A robot's camera looks down through a ring light, and the light needs a support. Take the lens's axis and the top face of the light as origin.

The light is 76 mm across with a 38 mm hole, weighs 110 g and gives off 4 W. It has three M3 threads, 6 deep, on a circle of 56; its screws are M3 x 12 from above. The lens, 29 mm in diameter, ends 8 mm above the light. The camera above it is 30 mm square. Behind them stands a plate, its face 15 mm from the axis and its lower edge 12 mm above the light. Two M4 x 16 screws come through its 8 mm thickness, 30 mm to one side, at heights of 35 and 90. The light must come off for cleaning. Accelerations reach 2 g. Yearly need: 1,500.

At 2 g the light pulls with only 0.11 x 19.6 = 2.2 N, so strength hardly matters and a plastic part will do. Printing in PETG makes ring and arm in one piece without a mould.

The ring copies the light: 76 mm outside, 38 inside, so it doesn't narrow the view. Its 8 mm thickness fills the height up to the lens's end and leaves the M3 x 12 screws 4 mm of thread in the light.

From the ring a bar of 16 x 14 mm rises to 108 mm, flat against the plate. Centred 30 mm to the side, it passes the camera with 7 mm to spare. Two holes, 5 mm wide and 10 deep, take brass inserts for the M4 screws, since printed threads would wear when the light comes off for cleaning.

It prints standing on its ring, which gives a broad foot and needs no support under the bar.

The part in CadQuery (millimetres):

```python
"""Light holder. A ring round the lens, on a bar that lies against the camera plate; the origin is on the lens's axis, on top of the light."""

import cadquery as cq

CLEAR = {3: 3.4, 4: 4.5, 5: 5.5}
INSERT = (5, 8)
CAMERA = (30, 30, 38)
LIGHT_D = 76
LIGHT_BORE = 38
LIGHT_TOP = -120
LIGHT_CIRCLE = 56
HOLDER_RING, HOLDER_X, HOLDER_BAR, HOLDER_TOP, HOLDER_SCREWS = 8, 30, (16, 14), -12, (-30, -85)

back = CAMERA[1] / 2

ring = (
    cq.Workplane("XY")
    .circle(LIGHT_D / 2)
    .circle(LIGHT_BORE / 2)
    .extrude(HOLDER_RING)
    .polarArray(LIGHT_CIRCLE / 2, 90 + 75, 360, 3)
    .circle(CLEAR[3] / 2)
    .cutThruAll()
)

bar = (
    cq.Workplane("XY", origin=(HOLDER_X, back - HOLDER_BAR[1] / 2, 0))
    .rect(*HOLDER_BAR)
    .extrude(HOLDER_TOP - LIGHT_TOP)
    .edges("|Z")
    .fillet(2)
)

inserts = (
    cq.Workplane("XZ", origin=(0, back, 0))
    .pushPoints([(HOLDER_X, z - LIGHT_TOP) for z in HOLDER_SCREWS])
    .circle(INSERT[0] / 2)
    .extrude(10)
)  # for M4 inserts

result = ring.union(bar).cut(inserts)
```
